A wire guard round a press has a top frame that is open at the back. You design its two side members. Datum: the frame's outer front corner, at the top.

The front member is a 20 mm square tube with a 1.5 mm wall, cut at 45 degrees at each end. From there the side member runs straight back. Upright wires, 3 mm thick, meet its inner face, 20 mm in from the outside, at 56 mm and then every 58.5 mm to 348.5 mm. A flat bar 10 mm wide, centred at 407 mm, ends the mesh. A 3 mm roof sheet is also welded to that face, between 20 and 164 mm.

Someone may lean on the rear end with 100 N sideways. The guard is lifted off by hand, so keep it light. Twelve guards a year need 24 pieces.

To close the corner cleanly I continue the front member's section: 20 mm square tube, 1.5 mm wall, with one 45 degree cut. The two ends then match all round and no open tube shows at the front.

The rear end is a plain square cut at 424 mm on the long side, 12 mm past the edge of the flat bar, which leaves room for its weld.

As a worst case I ignore the wires and treat the tube as fixed only at the corner. Then 100 N at about 414 mm gives 41 N·m, or about 68 MPa. Mild steel S235 takes that easily and welds well to the wires. With no holes and one mitre, the same piece turned over fits left and right.

CAD program (FreeCAD, mm):

```python
"""Guard top side. z runs back from the front end and +x is the outside; the origin is in the middle of the section, 10 mm in and 10 mm below the brief's datum."""

import FreeCAD as App
import Part
from FreeCAD import Vector

GUARD_TUBE = 20
SQUARE_20 = {"w": GUARD_TUBE, "h": GUARD_TUBE, "wall": 1.5, "r": 2}
GUARD_D = 424


def rounded_bar(w, h, r, length):
    """A bar along z, centred on the origin, with its long edges rounded."""
    box = Part.makeBox(w, h, length, Vector(-w / 2, -h / 2, 0))
    long_edges = [e for e in box.Edges if abs(e.CenterOfMass.z - length / 2) < 0.001 and e.BoundBox.ZLength > length / 2]
    return box.makeFillet(r, long_edges)


stock = SQUARE_20
length = GUARD_D
w, h, wall, r = stock["w"], stock["h"], stock["wall"], stock["r"]

bar = rounded_bar(w, h, r, length).cut(rounded_bar(w - 2 * wall, h - 2 * wall, r - wall, length))

# 45 degree mitre at the front end, longest on the outside
over = 1
x = w / 2 + over
y = h / 2 + over
waste = Part.Face(Part.makePolygon([
    Vector(-x, -y, -over),
    Vector(x, -y, -over),
    Vector(-x, -y, w + over),
    Vector(-x, -y, -over),
])).extrude(Vector(0, 2 * y, 0))

result = bar.cut(waste)
Part.show(result)
```
